The pod caps a quadcopter's circuit boards, carries the radio receiver and takes the blow when the craft lands upside down. Datum: on its underside, midway between the four screws, rear toward +y, z up, in mm.
- It rests on four spacers, 5.5 across, at (±10, ±10). M2 screws come up through them and end at z = 2.9; they are tightened from below.
- The receiver is 21 wide, 19 long and 5 high, on 0.5 tape. It slides in from the rear, and two antennas leave its rear end.
- The propeller nuts, out on the arms, reach z = 21. In a level upside-down landing the pod must touch the ground before them.
- Load: 100 N downward on its top.
- At y = 0 on both sides, a 10.6-wide USB plug or fingertips need room up to z = 2, from x = 14.4 outward.
- It must stay firm at 60 °C.
- 300 a year.

A hoop over a flat deck answers both jobs: it takes the landing, and it leaves the receiver open at front and rear. Both print as one piece in PETG, deck down, with support only under the crown and in the notches.

The hoop is 34 mm wide and 22.6 mm high, so it stands 1.6 mm above the nuts. Its band is 2.6 mm thick. The front edge leans back, so the band is deepest at the feet and 9.3 mm deep at the crown. There 100 N gives at most 0.182 × 100 × 15.7 = 286 N mm, or 27 MPa, against about 45 MPa for PETG.

The deck is 4.4 mm thick, to hold 3 mm brass inserts in blind holes 3.8 mm deep; the screws pull on brass threads and can't reach the receiver. Two low walls, 22.4 mm apart, locate the receiver sideways. A notch of 12 × 2 mm under each foot makes room for the plug and for fingers.

The part in CadQuery (millimetres):

```python
"""Pod."""

import cadquery as cq

UP = (True, True, False)
STACK_PITCH = 20  # standard 20 x 20 mm board pattern, M2
INSERT_D = 3
INSERT_HOLE_L = 3.8
HOOP_D, HOOP_T, HOOP_H = 34, 2.6, 22.6
HOOP_FOOT_Y, HOOP_CROWN_Y, HOOP_REAR_Y = -5, 0, 9.3
DECK_FRONT, DECK_REAR, DECK_T, DECK_R = -16, 13.5, 4.4, 3.5
TRAY_W, TRAY_FRONT = 22.4, -12
NOTCH_W, NOTCH_H = 12, 2  # in both feet: the left clears the 10.6 x 8.5 body of a Micro-USB plug, the right the fingers at the camera's plug

r, inner = HOOP_D / 2, HOOP_D / 2 - HOOP_T

# roll hoop
hoop = cq.Workplane("XZ", origin=(0, HOOP_REAR_Y, 0))
for radius, foot in ((r, 0), (inner, DECK_T)):
    hoop = (
        hoop.moveTo(-radius, foot)
        .lineTo(radius, foot)
        .lineTo(radius, HOOP_H - r)
        .threePointArc((0, HOOP_H - r + radius), (-radius, HOOP_H - r))
        .close()
    )
hoop = hoop.extrude(HOOP_REAR_Y - HOOP_FOOT_Y)

# its front leans back
front = (
    cq.Workplane("YZ")
    .polyline([(HOOP_FOOT_Y, 0), (2 * HOOP_CROWN_Y - HOOP_FOOT_Y, 2 * HOOP_H), (HOOP_FOOT_Y, 2 * HOOP_H)])
    .close()
    .extrude(HOOP_D, both=True)
)


def on_outline(e):
    """Outer edges of the hoop's front and rear."""
    box = e.BoundingBox()
    if e.geomType() != "LINE":
        return box.zmax > HOOP_H - 0.1
    return abs(e.Center().x) > r - 0.01 and box.zlen > 1


hoop = hoop.cut(front).edges().filter(on_outline).chamfer(0.4)

# deck
deck = (
    cq.Workplane("XY", origin=(0, (DECK_FRONT + DECK_REAR) / 2, 0))
    .box(2 * inner, DECK_REAR - DECK_FRONT, DECK_T, centered=UP)
    .edges("|Z")
    .fillet(DECK_R)
)

# side walls of the receiver's tray
walls = (
    cq.Workplane("XY", origin=(0, 0, DECK_T))
    .pushPoints([(side * (inner + TRAY_W / 2) / 2, (TRAY_FRONT + HOOP_REAR_Y) / 2) for side in (1, -1)])
    .rect(inner - TRAY_W / 2, HOOP_REAR_Y - TRAY_FRONT)
    .extrude(HOOP_H - r - DECK_T)
)

notches = cq.Workplane("XY").pushPoints([(r, 0), (-r, 0)]).box(2 * HOOP_T, NOTCH_W, NOTCH_H, centered=UP)

# blind holes for the inserts
inserts = (
    cq.Workplane("XY")
    .rarray(STACK_PITCH, STACK_PITCH, 2, 2)
    .circle(INSERT_D / 2)
    .extrude(INSERT_HOLE_L)
)

result = hoop.union(deck).union(walls).cut(notches).cut(inserts)
```
